An area gripper has 16 suction cells, and any that miss the workpiece must not spoil the vacuum: an open one may leak 3 litres a minute at most. This part sits between the cells, 12 mm wide in a foam pad below, and 3 mm holes in the plate above, all on the same centres: rows of 5, 6 and 5 at y -14, 0 and 14 mm, spaced 17.5 mm. It lies on the roof of a pocket 111.2 x 51.2 mm at the mouth, whose walls lean in by 0.1 mm and end in a 0.5 mm radius. Screw pillars with 5 mm corners fill the pocket's corners from x ±47.2, y ±17.2. The pad's adhesive back is torn off at each change, and this part must stay. Dust gets in; 1,500 a year.

The leak limit sets the hole. At 0.5 mm an open cell passes at most 0.196 mm² x 199 m/s, or 2.3 litres a minute. Such holes are hard to mould in a plate but easy to cut by laser in a film, so I use PET, 0.3 mm thick. Over a 3 mm hole, 80 kPa bends it at only about 2 MPa.

The outline stays 0.7 mm inside the pocket's mouth. Draft and radius take 0.6 mm of that, so the film lies flat on the roof.

A lasting adhesive covers the upper side only, and is left off over the plate's holes, where it would catch dust beside the restrictors. The underside is bare, smooth PET, from which the worn pad peels while the film stays in place.

The model, in build123d:

```python
"""Restrictor film."""

from build123d import *

FACE_L = 120
FACE_W = 60
CORNER_X, CORNER_Y = 104.4 / 2, 44.4 / 2
OPEN_CORNERS = [(CORNER_X, -CORNER_Y), (-CORNER_X, CORNER_Y)]
BLIND_CORNERS = [(CORNER_X, CORNER_Y), (-CORNER_X, -CORNER_Y)]  # screwed from below
CORNER_R = 5
POCKET_INSET = 4.4
FILM_T = 0.3
RESTRICTOR_D = 0.5
FILM_GAP = 0.7
CELL_PITCH = 17.5
CELL_ROW = 14
CELLS = [((i - (n - 1) / 2) * CELL_PITCH, y) for y, n in ((-CELL_ROW, 5), (0, 6), (CELL_ROW, 5)) for i in range(n)]


def corner_lobes(corners, radius):
    """Rounded lobes that reach from the corner screws out past the corners."""
    with BuildSketch() as lobes:
        with Locations(*[(x + (10 - radius) * x / CORNER_X, y + (10 - radius) * y / CORNER_Y) for x, y in corners]):
            RectangleRounded(20, 20, radius)
    return lobes.sketch


def pocket_outline(gap=0.0):
    """The foam's pocket, which goes round the corner screws."""
    with BuildSketch() as outline:
        Rectangle(FACE_L - 2 * (POCKET_INSET + gap), FACE_W - 2 * (POCKET_INSET + gap))
        add(corner_lobes(OPEN_CORNERS + BLIND_CORNERS, CORNER_R + gap), mode=Mode.SUBTRACT)
        fillet([v for v in outline.vertices() if max(abs(v.X) - FACE_L / 2, abs(v.Y) - FACE_W / 2) > -POCKET_INSET - gap - 0.01], 1.5)
    return outline.sketch


with BuildPart() as film:
    with BuildSketch():
        add(pocket_outline(FILM_GAP))
        with Locations(*CELLS):
            Circle(RESTRICTOR_D / 2, mode=Mode.SUBTRACT)
    extrude(amount=FILM_T)

result = film.part
```
